- Holds a servo drive on its side, low in a machine's base.
- The drive weighs 1 kg, is 168 mm long and 40 mm high as it lies, and reaches 170 mm out from its mounting face.
- Datum: floor plate's top, the plane of the drive's mounting face and the middle of its length.
- Drive screws: M4, 24 mm above the plate, 78 mm either side of the middle.
- Floor plate: M4 threads 13 mm behind the mounting plane, 60 mm either side of the middle.
- Air slots in the plate start 12 mm in front of the mounting plane and must stay open.
- A 25 mm post stands 27.5 mm behind the mounting plane.
- Dry, ventilated space; 300 a year.

One bend is enough here. I laser-cut 2 mm galvanised sheet and fold it into an angle 168 mm long, with an upright 44 mm high and a foot 21 mm deep.

The foot points away from the drive. Turned the other way it would cover the first air slot, which begins 12 mm from the mounting face. Backward it still leaves 6.5 mm to the post.

The drive's weight acts about 85 mm out, so the bend carries 10 N × 85 mm. Over the 168 mm length that is under 8 MPa, and the angle needs no gussets. All four holes are 4.5 mm for M4 screws. The sheet's zinc coat is sufficient in a dry base, so nothing is painted.

The part in build123d (millimetres):

```python
"""Drive bracket."""

from build123d import *

FLOOR_Z = 22
FLOOR_T = 6
FLOOR_TOP = FLOOR_Z + FLOOR_T
AMP_AT, AMP_SIZE, AMP_HOLES, BRACKET_T, BRACKET_FOOT = (-165, -84, 52), (40, 168, 170), 156, 2, 21  # too tall to stand in the base, the drive lies over the air slots, at half its rating
BRACKET_SCREWS = [(AMP_AT[0] - 13, AMP_AT[1] + y) for y in (-60, 60)]
HIGH = (Align.CENTER, Align.CENTER, Align.MAX)
UP = (0, 0, 1)
LEFT = (-1, 0, 0)
RIGHT = (1, 0, 0)
BACK = (0, 1, 0)
CLEAR = {3: 3.4, 3.5: 3.9, 4: 4.5, 5: 5.5, 6: 6.6, 8: 9, 10: 11, 12: 13}  # ISO 273


def facing(way, points, across=None):
    """Places at the points whose z looks the given way, out of the face that is drilled or screwed."""
    return [Plane(origin=p, x_dir=across, z_dir=way).location for p in points]


def level(points, z, way=UP):
    return facing(way, [(x, y, z) for x, y in points], RIGHT)


def shifted(points, x, y=0):
    return [(px + x, py + y) for px, py in points]


def drill(places, diameter, depth):
    with Locations(*places):
        Cylinder(diameter / 2, depth, align=HIGH, mode=Mode.SUBTRACT)


def angle_section(plane, leg, other, thickness):
    """Sheet bent square, inside radius one thickness; the outer corner lies at the origin and the legs along +x and +y."""
    with BuildSketch(plane) as sketch:
        Polygon((0, 0), (leg, 0), (leg, thickness), (thickness, thickness), (thickness, other), (0, other), align=None)
        fillet(sketch.vertices().sort_by_distance((thickness, thickness))[0], thickness)
        fillet(sketch.vertices().sort_by_distance((0, 0))[0], 2 * thickness)
    return sketch.sketch


high = AMP_AT[2] - FLOOR_TOP
with BuildPart() as bracket:
    extrude(angle_section(Plane((0, 0, 0), LEFT, BACK), BRACKET_FOOT, high + AMP_SIZE[0] / 2, BRACKET_T), AMP_SIZE[1] / 2, both=True)
    drill(level(shifted(BRACKET_SCREWS, -AMP_AT[0], -AMP_AT[1]), BRACKET_T), CLEAR[4], BRACKET_T)
    drill(facing(RIGHT, [(0, y, high) for y in (-AMP_HOLES / 2, AMP_HOLES / 2)]), CLEAR[4], BRACKET_T)

result = bracket.part
```
